- Turns a gripper endlessly and contains the cylinder that shuts it.
- Datum: the wrist pin, distances forward along the axis.
- Two flanged bushes, 45 bore and 14 long, with outer flange faces at 106.1 and 181.9. A nut, M40x1.5, draws up behind the rear one.
- Motor: hexagon 16.8 across flats, from 96 to 115, 165 N m at most.
- The fixed housing feeds oil at 135 and 151, 207 bar: one line behind the piston, one ahead of it. Swivel seals are 45 x 37.5 x 3.2.
- Piston: 40 across, 15 long, 13 stroke, on a 25 rod.
- Jaw body: 100 across, face at 228, spigot 58 x 3, O-ring 58 x 2, M8 screws at (±37, ±9) and (±9, ±40).
- Sea water wets the bushes. Four a year.

Bearing, oil swivel and cylinder become one piece, so no joint between them can leak. The part is turned from 316 bar. That stands open sea water but can pit in crevices, as under the bushes and seals, so the wrist is rinsed with fresh water after every dive, and the journal is looked over for pits whenever the seals are changed.

The 44.94 journal carries five rings: oil grooves at 135 and 151, and seals at 127, 143 and 159 on either side of them. A 100 mm flange runs against the front bush and holds a bore 40 across and 28 deep.

Oil for the back of the piston goes straight up a 5 mm hole to the bore's floor. The other line must pass round the piston. It runs up the centre, out through a cross hole at 190 and forward to the face. Two taper plugs shut the drilled ends.

Pressure inside the O-ring's 63 mm groove, less the rod, parts the jaw body with at most 55 kN, 6.8 kN on each of eight M8 screws. The hexagon socket is broached, with a drilled relief beyond it.

The part in FreeCAD (millimetres):

```python
"""Jaw spindle."""

import math
import FreeCAD as App
import Part
from FreeCAD import Vector

WRIST_TO_SPIN = 180
PASSAGE = 5
OIL_HOLE = 4
FEED_HOLE = 3
ROTARY_SEAL = (3.75, 3.2)
WRIST_PORTS = ((68, 90), (82, 112), (135, 66), (151, 128))  # the housing's oil ports: distance from the wrist pin, degrees round the axis; the last two feed this part
JAW_D = 100
JAW_FACE = 228
SPINDLE_HEX = 17
HEX_DEEP = 20
PLUG_DEEP = 35
JAW_BORE = 40
JAW_HOLES = [(a * u, b * v) for u, v in ((37, 9), (9, 40)) for a in (-1, 1) for b in (-1, 1)]
SQUEEZED = 1.6
PITCH = {3: 0.5, 4: 0.7, 5: 0.8, 6: 1, 8: 1.25, 10: 1.5, 12: 1.75, 16: 2}
X, Y, Z = Vector(1, 0, 0), Vector(0, 1, 0), Vector(0, 0, 1)
MIDDLE = ((0, 0),)


def at(origin, z=Z):
    """A place, given by its origin and the way its z points."""
    return App.Placement(Vector(*origin), App.Rotation(Z, z))


def drill(part, face, spots, d, depth, tip=None):
    """Holes that go down from a face; tip is the angle of the drill's point, where that stays in the piece."""
    for u, v in spots:
        hole = Part.makeCylinder(d / 2, depth, Vector(u, v, 0), -Z)
        part = part.cut(hole.transformed(face.toMatrix()))
        if tip:
            point = Part.makeCone(d / 2, 0, d / 2 / math.tan(math.radians(tip / 2)), Vector(u, v, -depth), -Z)
            part = part.cut(point.transformed(face.toMatrix()))
    return part.removeSplitter()


def tap(part, face, spots, d, depth, pitch=None):
    """Blind threads, with the core hole two pitches deeper."""
    pitch = pitch or PITCH[d]
    part = drill(part, face, spots, d, depth)
    return drill(part, face, spots, d - pitch, depth + 2 * pitch)


def hexagon(across, z, height):
    radius = across / 2 / math.cos(math.radians(30))
    corners = [Vector(radius * math.cos(math.radians(a)), radius * math.sin(math.radians(a)), z) for a in range(0, 360, 60)]
    return Part.Face(Part.makePolygon(corners + corners[:1])).extrude(Vector(0, 0, height))


def chamfered(profile):
    """A half section (radius, z); a third number chamfers that corner."""
    points = []
    for before, here, after in zip(profile[-1:] + profile[:-1], profile, profile[1:] + profile[:1]):
        for other in (before, after) if len(here) > 2 else ():
            share = here[2] / math.dist(here[:2], other[:2])
            points.append((here[0] + (other[0] - here[0]) * share, here[1] + (other[1] - here[1]) * share))
        if len(here) == 2:
            points.append(here)
    return points


def spin(profile):
    points = [Vector(r, 0, z) for r, z in chamfered(profile)]
    return Part.Face(Part.makePolygon(points + points[:1])).revolve(Vector(0, 0, 0), Z, 360)


def groove(radius, floor, start, end):
    """Four points of a half section: a groove from start to end."""
    return [(radius, start), (floor, start), (floor, end), (radius, end)]


SPINDLE_END = 96
SPINDLE_STEP = 106
JAW_FLOOR = 196
SPINDLE_SEALS = (127, 143, 159)
SPINDLE = [(0, SPINDLE_END), (20, SPINDLE_END, 1), (20, SPINDLE_STEP - 3), (18.8, SPINDLE_STEP - 3), (18.8, SPINDLE_STEP), (22.47, SPINDLE_STEP, 0.7),
           *[p for z in range(SPINDLE_SEALS[0], SPINDLE_SEALS[-1] + 1, 8) for p in groove(22.47, 22.5 - ROTARY_SEAL[0] if z in SPINDLE_SEALS else 20.5, z - ROTARY_SEAL[1] / 2, z + ROTARY_SEAL[1] / 2)],
           (22.47, WRIST_TO_SPIN + 2), (JAW_D / 2, WRIST_TO_SPIN + 2, 2), (JAW_D / 2, JAW_FACE), (31.6, JAW_FACE), (31.6, JAW_FACE - SQUEEZED),
           (29, JAW_FACE - SQUEEZED, 0.3), (29, JAW_FACE - 4), (JAW_BORE / 2, JAW_FACE - 4, 1), (JAW_BORE / 2, JAW_FLOOR), (0, JAW_FLOOR)]
JAW_CROSS = JAW_FLOOR - 6  # the plugged oil way

part = spin(SPINDLE)
part = part.cut(hexagon(SPINDLE_HEX, SPINDLE_END, HEX_DEEP))
rear, face = at((0, 0, SPINDLE_END), -Z), at((0, 0, JAW_FACE))
part = drill(part, rear, MIDDLE, SPINDLE_HEX, HEX_DEEP + 3, tip=140)
part = tap(part, face, JAW_HOLES, 8, 15)
# Oil behind the piston, from the first ring groove
part = drill(part, at((0, 0, JAW_FLOOR)), [(-12, 0)], PASSAGE, JAW_FLOOR - WRIST_PORTS[2][0] + 2)
part = drill(part, at((-23, 0, WRIST_PORTS[2][0]), -X), MIDDLE, FEED_HOLE, 11)
# Oil in front of it, from the second, by way of a plugged cross hole
part = drill(part, at((0, 23, WRIST_PORTS[3][0]), Y), MIDDLE, FEED_HOLE, 23)
part = drill(part, rear, MIDDLE, 7, JAW_CROSS - SPINDLE_END + 2, tip=140)
part = drill(part, rear, MIDDLE, 8, PLUG_DEEP)
part = drill(part, at((0, JAW_D / 2, JAW_CROSS), Y), MIDDLE, PASSAGE, JAW_D / 2)
part = tap(part, at((0, JAW_D / 2, JAW_CROSS), Y), MIDDLE, 8, 11, 1)
part = drill(part, face, [(0, 25)], OIL_HOLE, JAW_FACE - JAW_CROSS)

result = part
Part.show(result)
```
